Once a valve's opening point is set with a cap nut, the setting has to hold for years. This piece locks it.

- Both sit on a tube with an M14 × 0.5 outside thread, which runs from 73 to 85 mm above the tube's foot.
- The cap nut's lower face is at about 79.5 mm after setting and can end up half a millimetre either way. It takes an 18 mm spanner.
- The actuator inside can push the cap nut upward with up to 800 N.
- The fitter holds the cap nut still with one spanner while locking with another.
- Nothing else stands within 11 mm of the tube's axis.
- It must come loose again for a new setting. Dry air, 5 to 50 °C.
- 4,000 a year.

A second nut jammed against the cap nut from below locks the setting at any angle and can be undone. A set screw would press on the tube's thread.

Below the cap nut there is 6.5 mm of thread. A height of 4 mm uses eight turns of the 0.5 mm pitch and leaves 2.5 mm, enough for the half millimetre of setting range and for backing the nut off.

It is sawn and turned from 303 hexagon bar, 18 mm across flats, so the fitter needs only one size of spanner. That leaves 2 mm of metal outside the thread. The corners are turned down to 20 mm, which keeps them 1 mm inside the free room, and both ends are chamfered.

CAD program (CadQuery, mm):

```python
"""Lock nut. Its lower face lies on z = 0, about 75.5 mm above the tube's foot once it is jammed."""

import math

import cadquery as cq

TUBE_THREAD = (14, 0.5)
NUT_AF = 18
NUT_CORNERS = 20
LOCK_NUT_H = 4
HEX_CHAMFER = 1.1


def hexagon(af, corners, start, end, edge=HEX_CHAMFER):
    """A hexagon with turned and chamfered corners."""
    plane = cq.Workplane("XY", origin=(0, 0, start))
    prism = plane.polygon(6, af / math.cos(math.pi / 6)).extrude(end - start)
    return (
        plane.circle(corners / 2)
        .extrude(end - start)
        .edges("%CIRCLE")
        .chamfer(edge)
        .intersect(prism)
    )


result = (
    hexagon(NUT_AF, NUT_CORNERS, 0, LOCK_NUT_H)
    .faces(">Z")
    .workplane(origin=(0, 0, LOCK_NUT_H))
    .hole(TUBE_THREAD[0])
)
```
